This is the running surface of a driven roller on a 10 t load dolly. It sits on a steel core 136.4 in diameter and 101 wide. The core has five grooves, 4 wide and 1 deep, centred at 0, ±18 and ±36 from its middle. It comes to you blasted and primed, and a few millimetres at each end must stay bare to locate it.

The roller must measure 152.4 across. It carries 24.5 kN at up to 17 rpm, transmits 640 N m at the peak, and is scrubbed sideways with about 17 kN when the dolly turns on the spot. Under load the frame sags and tilts the axle by an estimated 4 mrad, which presses on one edge. The floor is sealed concrete, sometimes wet or oily, and must not be scored. Yearly need: 600.

The surface has to grip and spare the concrete, yet carry 24.5 kN, so I mould it in TPU directly onto the primed core. At 600 a year a small mould is worth having.

It is 95 wide, which leaves 3 mm of bare core at each end for the mould to centre on. The 8 mm thickness follows from the two diameters. The material fills the five grooves, which key it against the sideways scrub. Torque alone asks little of the bond: 640 N m / (68.2 mm x 40,700 mm²) = 0.23 N/mm².

A tilt of 4 mrad over half the width, 47.5, is 0.19 mm. I crown the surface by 0.2 in radius so that the load stays off the edge, and round both edges to R3. The load per width, 24,500 / 95 = 258 N/mm, still has to be proved on a test roller.

The model, in CadQuery:

```python
"""Tread."""

import cadquery as cq

WHEEL_D = 152.4
WHEEL_W = 95
TREAD_EDGE_R = 3
TREAD_CROWN = 0.2  # keeps the load off the tread's inner edge when the frame sags
CORE_D = 136.4
CORE_GROOVE_W, CORE_GROOVE_DEPTH, CORE_GROOVE_ZS = 4, 1, [18 * k for k in range(-2, 3)]  # key the tread against the scrub of a turn


def core_grooves():
    """The section of the grooves, which the tread fills."""
    return (
        cq.Workplane("XZ")
        .pushPoints([(CORE_D / 2 - CORE_GROOVE_DEPTH / 2, z) for z in CORE_GROOVE_ZS])
        .rect(CORE_GROOVE_DEPTH, CORE_GROOVE_W)
    )


edge_r, half = WHEEL_D / 2 - TREAD_CROWN, WHEEL_W / 2
section = (
    cq.Sketch()
    .segment((edge_r, half), (CORE_D / 2, half))
    .segment((CORE_D / 2, -half))
    .segment((edge_r, -half))
    .arc((edge_r, -half), (WHEEL_D / 2, 0), (edge_r, half))
    .assemble()
    .vertices(">X")
    .fillet(TREAD_EDGE_R)
    .reset()
)
tread = (
    cq.Workplane("XZ")
    .placeSketch(section)
    .revolve(360, (0, 0, 0), (0, 1, 0))
    .union(core_grooves().revolve(360, (0, 0, 0), (0, 1, 0)))
)

result = tread
```
